Ten flat servo leads leave a robotic hand's palm and drop into its electronics bay. A tug on a lead, for instance while a finger is being changed, must not reach the plugs. This part closes the channels in which the leads lie.

- Lead guide: a flat nylon face 40 mm wide and 8 mm high. Datum: the middle of its width, 3 mm above its lower edge.
- Channels run vertically across the face, 1.4 mm deep: one 13.5 mm wide at the centre, and one 4.5 mm wide at x = ±16 mm.
- Leads lie in them two deep, 1.8 mm thick in all, with soft insulation.
- Pilot holes for 2.2 mm tapping screws: x = ±10.3 mm, at the datum's height, 9.4 mm deep.
- The leads bend as they leave the channels above and below.
- Indoors, dry. 100 a year.

The part has to press 1.8 mm of lead into 1.4 mm of channel and hold it there. A flat bar does that: the guide already has the channels, so the bar needs no shape of its own on the gripping side.

I make it 40 × 6 mm, which covers the guide's face to 2 mm below its top, and 4 mm thick. A 9.5 mm tapping screw then has 5.5 mm in the guide, within the 9.4 mm pilot. Two 2.4 mm clearance holes at ±10.3 mm fall on the solid ribs between the channels, so no screw passes near a wire.

The long edges are rounded to 0.5 mm, because the leads bend over them on their way in and out.

PA12, powder printed, suits a hundred small bars a year. It needs no tool and does not conduct if a wire's insulation is ever damaged.

The model, in build123d:

```python
"""Lead clamp. Shuts the guide's channels, so that no pull reaches the plugs."""

from build123d import *

TAPPING_CLEAR = 2.4
GUIDE_HALF = 20
GUIDE_H = 6
GUIDE_ROUND = 1
CLAMP_SCREWS = (-10.3, 10.3)
CLAMP_T = 4
UP = (Align.CENTER, Align.CENTER, Align.MIN)

with BuildPart() as clamp:
    Box(2 * GUIDE_HALF, GUIDE_H, CLAMP_T, align=UP)
    fillet(clamp.edges().filter_by(Axis.X), GUIDE_ROUND / 2)
    with Locations(*[(x, 0) for x in CLAMP_SCREWS]):
        Hole(TAPPING_CLEAR / 2)

result = clamp.part
```
